The gripper's far jaw needs a finger to hold a paper cup without crushing it. Each kiosk has its own cup, so expect the shape to change from order to order; about 500 a year in all.

Origin: the centre of the tool face, z outward, x across the jaws, y up. The jaw's top is at z 70, centred on x −21, 20 mm wide and 26 mm high. It has two M4 threads, 6 mm deep, at y ±7.

The cup's axis passes through z 120 and leans 10° outward at the top. The cup is 62 mm across at its base, 22 mm below the origin's level, and widens to 76 mm over its 52 mm height, below an 80 mm rim. From the holding position the jaw opens 10 mm and can close 5 mm. The opposite finger keeps to its own side. Grip is up to 100 N, and the customer lifts the cup out upward.

Paper crushes under a point load, so the finger follows the cup: a little over a quarter of a ring, cut to the cup's own cone and lean. The cone also carries the weight. A cup that widens upward can't drop through, and lifts out freely once the jaws ease.

The finger is 32 mm high and 17 mm thick at mid-height. It reaches 16 mm past the cup's axis, so the cup can't slip away from the arm. Its inner end stops 11 mm from the centre plane; with the jaw fully closed 6 mm remain, and the opposite finger isn't touched.

A 28 mm wide pad sits on the jaw. Two M4×12 screws clamp 7 mm of it and enter the jaw by 5 mm, with deep counterbores for the key. PA12 printed from powder needs no mould, so a new cup only means a new file. The outer end has a 1.5 mm chamfer.

The model, in CadQuery:

```python
"""Far finger."""

import cadquery as cq

CLEAR = {3: 3.4, 4: 4.5, 5: 5.5, 6: 6.6, 8: 9}
COUNTERBORE = {3: 6, 4: 7.5, 5: 9.5, 6: 11}
COUPLING = 12
GRIPPER = (96, 52, 50)  # across the jaws, thick, long; a plain block
JAW = (20, 26, 8)
JAW_X = 21
JAW_SCREWS = 14
FINGER_HIGH, FINGER_THICK, FINGER_ROOT, FINGER_PAST = 32, 17, 7, 16
FINGER_Z = COUPLING + GRIPPER[2] + JAW[2]
CUP_Z, CUP_LEAN = 120, 10  # from the flange; it stands upright in the rising hand
CUP_RIM, CUP_BOTTOM, CUP_HIGH, CUP_UNDER = 80, 62, 52, 22


def cup_r(y):
    return CUP_BOTTOM / 2 + (CUP_RIM - 4 - CUP_BOTTOM) / 2 * (y + CUP_UNDER) / CUP_HIGH


def make_finger():
    """A quarter of a tapered ring and more, on a pad that is screwed to the jaw; the far finger is its opposite hand."""
    low, high = -FINGER_HIGH / 2, FINGER_HIGH / 2
    corner = cq.Workplane("XY", origin=(JAW_X - JAW[0] / 2, low, FINGER_Z))
    bounds = corner.box(CUP_RIM, FINGER_HIGH, CUP_Z + FINGER_PAST - FINGER_Z, centered=False)
    pad = corner.box(JAW[0] + 8, FINGER_HIGH, 3 * FINGER_ROOT, centered=False)
    cup = (
        cq.Workplane("XZ")
        .polyline([(0, 2 * low), (cup_r(2 * low), 2 * low), (cup_r(2 * high), 2 * high), (0, 2 * high)])
        .close()
        .revolve(360, (0, 0), (0, 1))
        .rotate((0, 0, 0), (1, 0, 0), CUP_LEAN - 90)
        .translate((0, 0, CUP_Z))
    )
    return (
        cq.Workplane("XZ", origin=(0, high, CUP_Z))
        .circle(cup_r(0) + FINGER_THICK)
        .extrude(FINGER_HIGH)
        .intersect(bounds)
        .union(pad)
        .cut(cup)
        .faces(">Z")
        .edges()
        .chamfer(1.5)
        .copyWorkplane(cq.Workplane("XY", origin=(JAW_X, 0, FINGER_Z + FINGER_ROOT + 32)))
        .pushPoints([(0, way * JAW_SCREWS / 2) for way in (1, -1)])
        .cboreHole(CLEAR[4], COUNTERBORE[4], 32)
    )


result = make_finger().mirror("YZ")
```
